Seven contacts, made for up to 9 A each, bring 24 V and earth from a robot to its tool, and this part holds them apart and insulated from a metal housing. One contact is in the middle and six are on a 16 mm circle. Their shanks are 3.45 mm thick and 7.5 mm long, followed by solder tails of 3.5 mm. The housing has a well 34.5 mm wide, its floor 8.7 mm below the coupling face, over a 25 mm bore that is 7.8 mm long and opens into the wiring space. The part's top must lie 4.7 mm below the coupling face. A 1.5 mm pin stands in the floor 14 mm from the centre, in line with one of the six contacts, and a radial M3 hole enters the bore 13.5 mm below the face. Coolant mist must not get past. 400 a year.

Moulding would need a tool for only 400 pieces, so I turn the block from phenolic laminate rod and drill it. The laminate insulates and stays stiff under the contacts.

A flange of 34.2 x 4 mm rests on the well's floor and sets the height. Below it, a 24.9 mm body enters the bore. Its O-ring groove starts 0.8 mm under the flange, in the solid part. A second groove, 2.1 mm wide, takes the dog point of a set screw from the M3 hole, so the block can't lift.

The web is 7.5 mm thick, as long as the shanks. The holes are 3.5 mm: the contacts slip in and are bonded, because a press fit could split the laminate. Beneath is a hollow, 21 mm wide and 5.5 mm deep. Filled with resin, it seals the holes and covers the solder tails with 2 mm to spare. A 1.8 mm hole in the flange fits over the pin and fixes the angle.

The part in CadQuery (millimetres):

```python
"""Power block. Its top is z = 0, 4.7 mm below the coupling face, and +z points to that face.

BLOCK_TOP_Z and SET_SCREW_Z count from the housing's underside, 45 mm below the coupling face.
"""

import math
import cadquery as cq

EDGE = 0.5  # chamfer of the body's lower edge
GROOVE_W = 2.1
GROOVE_DEPTH = 1.2
WELL_D = 34.5
BLOCK_TOP_Z = 40.3
BLOCK_FLANGE_T, BLOCK_BORE_D = 4, 25
KEY_PIN_R, KEY_HOLE_D = 14, 1.8
SET_SCREW_Z = 31.5
BLOCK_FLANGE_D, BLOCK_D, BLOCK_RIM = WELL_D - 0.3, BLOCK_BORE_D - 0.1, 0.6
BLOCK_H, BLOCK_WEB, BLOCK_HOLLOW_D = 13, 7.5, 21
BLOCK_GROOVE_Z = -4.8  # the O-ring lies below the clocking pin's hole
DOG_GROOVE_W, DOG_GROOVE_D = 2.1, 23.3  # takes the set screw's point
POWER_RINGS = [(0, 1), (8, 6)]
POWER_PIN_HOLE_D = 3.5


def polar(radius, angle):
    return radius * math.cos(math.radians(angle)), radius * math.sin(math.radians(angle))


def ring_spots(rings):
    return [polar(radius, 90 + 360 * k / count) for radius, count in rings for k in range(count)]


POWER_SPOTS = ring_spots(POWER_RINGS)


def turned(*profile):
    """A solid of revolution about z from (radius, z) points."""
    return cq.Workplane("XZ").polyline(profile).close().revolve(360, (0, 0, 0), (0, 1, 0))


BLOCK_GROOVE_D = BLOCK_BORE_D - 2 * GROOVE_DEPTH
DOG_GROOVE_Z = SET_SCREW_Z - BLOCK_TOP_Z - DOG_GROOVE_W / 2

flange, root, body, dog = BLOCK_FLANGE_D / 2, BLOCK_GROOVE_D / 2, BLOCK_D / 2, DOG_GROOVE_D / 2
dog_top = DOG_GROOVE_Z + DOG_GROOVE_W
block = turned((0, 0), (flange - BLOCK_RIM, 0), (flange, -BLOCK_RIM), (flange, -BLOCK_FLANGE_T), (body, -BLOCK_FLANGE_T),
               (body, BLOCK_GROOVE_Z), (root, BLOCK_GROOVE_Z), (root, BLOCK_GROOVE_Z - GROOVE_W), (body, BLOCK_GROOVE_Z - GROOVE_W),
               (body, dog_top), (dog, dog_top), (dog, DOG_GROOVE_Z), (body, DOG_GROOVE_Z),
               (body, EDGE - BLOCK_H), (body - EDGE, -BLOCK_H), (BLOCK_HOLLOW_D / 2, -BLOCK_H), (BLOCK_HOLLOW_D / 2, -BLOCK_WEB), (0, -BLOCK_WEB))
pin_holes = cq.Workplane("XY").pushPoints(POWER_SPOTS).circle(POWER_PIN_HOLE_D / 2).extrude(-BLOCK_WEB)
key_hole = cq.Workplane("XY").center(0, KEY_PIN_R).circle(KEY_HOLE_D / 2).extrude(-BLOCK_FLANGE_T)

result = block.cut(pin_holes).cut(key_hole)
```
